- Holds the wall and lid of a drone's plastic canopy to the metal plate inside it.
- Datum: the plate's top face, midway between two M8 bolts that are 88 mm apart. The bolts have 4 mm of length to spare.
- The canopy wall stands parallel to the line of bolts. Its inner face is 29.5 mm outward, and its top edge 55 mm up.
- An M4 lid screw comes in through lid and wall, 49 mm up, on the centre line. Nobody can reach behind it once the lid is on.
- Wind and rotor wash: about 20 N in any direction.
- Make 240 a year.

One bend is enough: a foot under the two bolts and an upright against the wall. The bracket is laser-cut from 2 mm 5052-H32, which bends cold to a 2 mm inside radius without cracking.

The foot is a 24 mm wide strip with rounded ends and two 8.4 mm holes, so it needs no screws of its own. The upright is also 24 mm wide and ends 57 mm up, 2 mm above the wall's top edge. With 20 N at the lid screw the bend sees about 1 N m, or 60 MPa.

A blind screw needs a captive thread, and 2 mm of aluminium is too thin to tap for M4. The upright therefore has a 5.4 mm hole for a pressed-in clinch nut. An M4 clinch nut needs 6.9 mm from the hole's centre to the sheet's edge, or the edge bulges and the nut holds less well. An upright that ended level with the wall would leave only 6 mm, which is 0.9 mm short. At 57 mm high it leaves 8 mm and still clears the lid, whose underside is 59 mm up there.

The part in FreeCAD (millimetres):

```python
"""Canopy bracket. Its origin is on the plate's top face, midway between the two M8 bolts."""

import math

import FreeCAD as App
import Part
from FreeCAD import Vector

PLATE_T = 6
CLAMP_H = 42
CLAMP_BOLT_Y = 44
OUTER_CLAMP_IN = 36
DECK_Z = CLAMP_H + PLATE_T
WALL_T = 2.5
WALL_INSET = 4
LID_SCREW_Z = 97
CLINCH_EDGE = 8  # from the hole's centre to the upright's top edge; an M4 clinch nut needs 6.9
BRACKET_T, BRACKET_W, BRACKET_BACK, CLINCH_HOLE = 2, 24, 12, 5.4
CLEAR = {3: 3.4, 4: 4.5, 5: 5.5, 6: 6.6, 8: 8.4, 10: 10.5}
SIDES = (1, -1)

BRACKET_REACH, BRACKET_H = OUTER_CLAMP_IN - WALL_INSET - WALL_T, LID_SCREW_Z + CLINCH_EDGE - DECK_Z

inner = BRACKET_REACH - BRACKET_T

# Angle profile; both bend radii share one centre
y0 = -BRACKET_W / 2
bend_x, bend_z = BRACKET_REACH - 2 * BRACKET_T, 2 * BRACKET_T
c45 = math.cos(math.radians(45))
p1 = Vector(0, y0, 0)
p2 = Vector(bend_x, y0, 0)
outer_mid = Vector(bend_x + 2 * BRACKET_T * c45, y0, bend_z - 2 * BRACKET_T * c45)
p3 = Vector(BRACKET_REACH, y0, bend_z)
p4 = Vector(BRACKET_REACH, y0, BRACKET_H)
p5 = Vector(inner, y0, BRACKET_H)
p6 = Vector(inner, y0, bend_z)
inner_mid = Vector(bend_x + BRACKET_T * c45, y0, bend_z - BRACKET_T * c45)
p7 = Vector(bend_x, y0, BRACKET_T)
p8 = Vector(0, y0, BRACKET_T)
profile = Part.Wire([
    Part.LineSegment(p1, p2).toShape(),
    Part.Arc(p2, outer_mid, p3).toShape(),
    Part.LineSegment(p3, p4).toShape(),
    Part.LineSegment(p4, p5).toShape(),
    Part.LineSegment(p5, p6).toShape(),
    Part.Arc(p6, inner_mid, p7).toShape(),
    Part.LineSegment(p7, p8).toShape(),
    Part.LineSegment(p8, p1).toShape(),
])
angle = Part.Face(profile).extrude(Vector(0, BRACKET_W, 0))

# Foot with rounded ends
r, y = BRACKET_BACK, CLAMP_BOLT_Y
slot = Part.Wire([
    Part.LineSegment(Vector(r, -y, 0), Vector(r, y, 0)).toShape(),
    Part.Arc(Vector(r, y, 0), Vector(0, y + r, 0), Vector(-r, y, 0)).toShape(),
    Part.LineSegment(Vector(-r, y, 0), Vector(-r, -y, 0)).toShape(),
    Part.Arc(Vector(-r, -y, 0), Vector(0, -y - r, 0), Vector(r, -y, 0)).toShape(),
])
foot = Part.Face(slot).extrude(Vector(0, 0, BRACKET_T))

bracket = angle.fuse(foot).removeSplitter()

# Clamp bolt holes and the clinch nut's hole
holes = [Part.makeCylinder(CLEAR[8] / 2, BRACKET_T, Vector(0, s * CLAMP_BOLT_Y, 0)) for s in SIDES]
holes.append(Part.makeCylinder(CLINCH_HOLE / 2, BRACKET_T, Vector(BRACKET_REACH, 0, LID_SCREW_Z - DECK_Z), Vector(-1, 0, 0)))
bracket = bracket.cut(holes)

result = bracket
Part.show(result)
```
